Design the hand hold for the aiming handle of an outdoor clay target thrower.

- The handle is a powder-coated steel tube, 19.05 mm across before coating, standing out 112 mm from a plate. Its outer end is open, with a sawn edge.
- The hold must cover that edge and give room for a full hand, gloved or bare.
- It is fitted by hand after painting, without tools or loose parts, and must not slide or turn when the operator pulls 200 N sideways.
- Rain, sun and cold.
- 2,000 a year.

A soft sleeve that is stretched over the tube holds itself, so it needs neither glue nor a screw. I mould it in TPE with an 18.5 mm bore, more than half a millimetre under the tube's size. Three low rings inside, 0.2 mm high, press harder than the rest.

It is 98 mm long, enough for a hand, and 25 mm across, which leaves a wall of 3.25 mm. A 3 mm end wall covers the sawn edge. A 4 mm hole in it lets the air out while the grip is pushed on. The last 16 mm taper slightly to a rounded end.

The bore has no draft and the rings are undercuts, but TPE is soft enough to be stripped off a plain core, so the mould needs no moving parts inside.

The model, in CadQuery:

```python
"""Grip."""

import cadquery as cq

GRIP_D, GRIP_L, GRIP_END, GRIP_BORE = 25, 98, 3, 18.5
GRIP_BEADS = (20, 45, 70)  # rings inside

inside = GRIP_L - GRIP_END
profile = [
    (GRIP_BORE / 2, 0),
    (GRIP_D / 2, 0),
    (GRIP_D / 2, GRIP_L - 16),
    (GRIP_D / 2 - 1, GRIP_L),
    (2, GRIP_L),
    (2, inside),
    (GRIP_BORE / 2, inside),
    *[(GRIP_BORE / 2 - high, z + dz) for z in GRIP_BEADS[::-1] for high, dz in ((0, 2), (0.2, 0), (0, -2))],
]

result = (
    cq.Workplane("XZ")
    .polyline(profile)
    .close()
    .revolve(360, (0, 0, 0), (0, 1, 0))
    .faces("%PLANE")
    .faces(">Z[-2]")
    .edges(cq.selectors.RadiusNthSelector(-1))
    .fillet(1)
    .faces(">Z")
    .edges(cq.selectors.RadiusNthSelector(-1))
    .fillet(2.5)
)
```
